Air in a robot vacuum leaves the filter through a wide slot and must reach the round eye of a blower, at up to 3,000 Pa of suction. With the blower's axis as datum, x to the left, y rearward and heights from the deck on which the part stands, the eye is 32 mm across and its face lies 2.1 mm below the deck, under a foam ring 35 to 46 mm across and 3 mm thick when free. The filter box meets a foam frame at y 88; that frame is 122 mm wide and 13.6 high, centred on x 46 and 6.7 mm above the deck, with an opening of 114 by 7.4 mm. Bosses for 2.2 mm screws rise 5 mm above the deck at (−24, 62) and (104, 58). The ceiling is 14.5 mm up. The inside must be reachable in moulding and then closed for good by a welded lid. Output is 60,000 a year.

A slot more than 110 mm wide has to feed a round eye in a space only 14.5 mm high, so the duct is a flat funnel. It narrows from 120 mm at the mouth to a 48 mm round end over the blower.

It is injection moulded in ABS as an open tray, 11.5 mm high, which needs no slide and welds well. Floor and walls are 1.8 mm thick, which leaves 9.7 mm for the air and 3 mm above the tray for the lid. The mouth is cut through the rear wall up to the rim. Its sides lean 4 degrees, because steel shuts on steel there.

The hole over the eye is 34 mm wide, 2 mm more than the eye, so a small offset does not mask it. The floor round it presses the foam ring from 3 to 2.1 mm. Two ears at the height of the bosses take the screws. A ridge 0.8 mm wide and 0.4 high on the walls' top melts in the ultrasonic weld.

The part in FreeCAD (millimetres):

```python
"""Duct. Its axes run as in the brief, but from another origin: the blower's axis stands at FAN, and the deck lies at z = ROOF."""

import math
import FreeCAD as App
import Part
from FreeCAD import Vector

THIN = 1.8
DRAFT = 0.7
CLEAR_S = 2.5
SHUT_OFF = 4  # lean of an edge beside which steel shuts on steel
DIRECTOR = (0.8, 0.4)  # foot and height of the ridge that melts in an ultrasonic weld
ROOF = 50.5
FAN = (-46, -26)
FAN_EYE = 34
DUCT_W, DUCT_TOP, DUCT_SCREWS, DUCT_EAR_Z = 60, 62, [(-70, 36), (58, 32)], 55.5
NOSE_Y = 62


def sin(a):
    return math.sin(math.radians(a))


def cos(a):
    return math.cos(math.radians(a))


def tan(a):
    return math.tan(math.radians(a))


def spun(point, angle, about=(0, 0)):
    u, v = point[0] - about[0], point[1] - about[1]
    return about[0] + u * cos(angle) - v * sin(angle), about[1] + u * sin(angle) + v * cos(angle)


def rectangle(x0, x1, y0, y1):
    return [(x0, y0), (x1, y0), (x1, y1), (x0, y1)]


def frustum(base, end, z0, z1):
    """A solid with flat sides between two outlines of as many corners."""
    a = [Vector(x, y, z0) for x, y in base]
    b = [Vector(x, y, z1) for x, y in end]
    loops = [a, b] + [[a[i - 1], a[i], b[i], b[i - 1]] for i in range(len(a))]
    return Part.Solid(Part.Shell([Part.Face(Part.makePolygon(p + p[:1])) for p in loops]))


def block(x0, x1, y0, y1, z0, z1, taper=DRAFT):
    t = abs(z1 - z0) * tan(taper)
    return frustum(rectangle(x0, x1, y0, y1), rectangle(x0 + t, x1 - t, y0 + t, y1 - t), z0, z1)


def post(x, y, d, z0, z1, taper=DRAFT, a0=0, a1=360):
    """A tapered post, or its sector from one azimuth to another."""
    r0, r1 = d / 2, d / 2 - abs(z1 - z0) * tan(taper)
    if z1 < z0:
        r0, r1, z0, z1 = r1, r0, z1, z0
    cone = Part.makeCone(r0, r1, z1 - z0, Vector(x, y, z0), Vector(0, 0, 1), a1 - a0)
    return cone.rotated(Vector(x, y, 0), Vector(0, 0, 1), a0)


def rod(x, y, d, z0, z1):
    return Part.makeCylinder(d / 2, z1 - z0, Vector(x, y, z0))


def duct_rise(z0, z1, taper=DRAFT, grow=0.0):
    """The duct's plan, grown by so much at z0 and tapering towards z1."""
    x, y = FAN
    # azimuths at which the round end meets the straight walls
    left = math.degrees(math.atan2(30 - y, -DUCT_W - x) + math.acos(24 / math.hypot(-DUCT_W - x, 30 - y)))
    end = spun((x + 24, y), -38, FAN)
    slope = math.degrees(math.atan2(50 - end[1], DUCT_W - end[0]))
    reach = 24 * cos(-38 - (slope - 90))
    right = slope - 90 + math.degrees(math.acos((reach + grow) / (24 + grow)))

    def plan(grow):
        r, w = 24 + grow, DUCT_W + grow
        a = (x + r * cos(left), y + r * sin(left))
        b = (x + r * cos(right), y + r * sin(right))
        return [
            (w, NOSE_Y + grow),
            (-w, NOSE_Y + grow),
            (-w, a[1] + (-w - a[0]) * tan(left + 90)),
            a,
            FAN,
            b,
            (w, b[1] + (w - b[0]) * tan(slope)),
        ]

    straight = frustum(plan(grow), plan(grow - abs(z1 - z0) * tan(taper)), z0, z1)
    round_end = post(x, y, 48 + 2 * grow, z0, z1, taper, left, right + 360)
    return straight.fuse(round_end).removeSplitter()


def director(grow, z):
    """An energy director on the wall's top, along the duct's plan grown by so much."""
    foot, high = DIRECTOR
    ridge = duct_rise(z, z + high, 35, grow + foot / 2)
    return ridge.cut(duct_rise(z + high, z, 35, grow - foot / 2 + high * tan(35)))


def ear(a, b, r, z0, z1, taper):
    """An ear, round about a and running on to b within the duct."""
    way = math.degrees(math.atan2(b[1] - a[1], b[0] - a[0]))
    length = math.dist(a, b)

    def plan(r):
        return [spun(p, way, a) for p in rectangle(a[0], a[0] + length, a[1] - r, a[1] + r)]

    bar = frustum(plan(r), plan(r - abs(z1 - z0) * tan(taper)), z0, z1)
    return bar.fuse(post(*a, 2 * r, z0, z1, taper, way + 90, way + 270)).removeSplitter()


DUCT_EARS = [((x, y), (x - math.copysign(14, x), y + 8 * (x > 0))) for x, y in DUCT_SCREWS]  # from each screw to the duct


def duct_mouth():
    return block(-DUCT_W + 2.2, DUCT_W - 2.2, NOSE_Y - 5, NOSE_Y + 0.8, DUCT_TOP + 0.01, ROOF + THIN, SHUT_OFF)


duct = duct_rise(DUCT_TOP, ROOF)
duct = duct.multiFuse([ear(a, b, 3.2, DUCT_EAR_Z + THIN, DUCT_EAR_Z, 2) for a, b in DUCT_EARS]).removeSplitter()
duct = duct.cut(duct_rise(DUCT_TOP + 0.01, ROOF + THIN, grow=-THIN)).removeSplitter()

# inside corners round the floor
corners = [e for e in duct.Edges if abs(e.CenterOfMass.z - (ROOF + THIN)) < 0.01]
duct = duct.makeFillet(THIN / 3, corners)
duct = duct.cut(duct_mouth()).removeSplitter()

ridge = director(-THIN / 2, DUCT_TOP).cut(
    block(-DUCT_W + 2.2, DUCT_W - 2.2, NOSE_Y - 5, NOSE_Y + 2, DUCT_TOP + 1, DUCT_TOP - 1, 2)
)
duct = duct.fuse(ridge).removeSplitter()

duct = duct.cut(post(*FAN, FAN_EYE, ROOF + THIN + 0.01, ROOF - 1, 3))
for x, y in DUCT_SCREWS:
    duct = duct.cut(rod(x, y, CLEAR_S, ROOF, DUCT_TOP))

result = duct.removeSplitter()
Part.show(result)
```
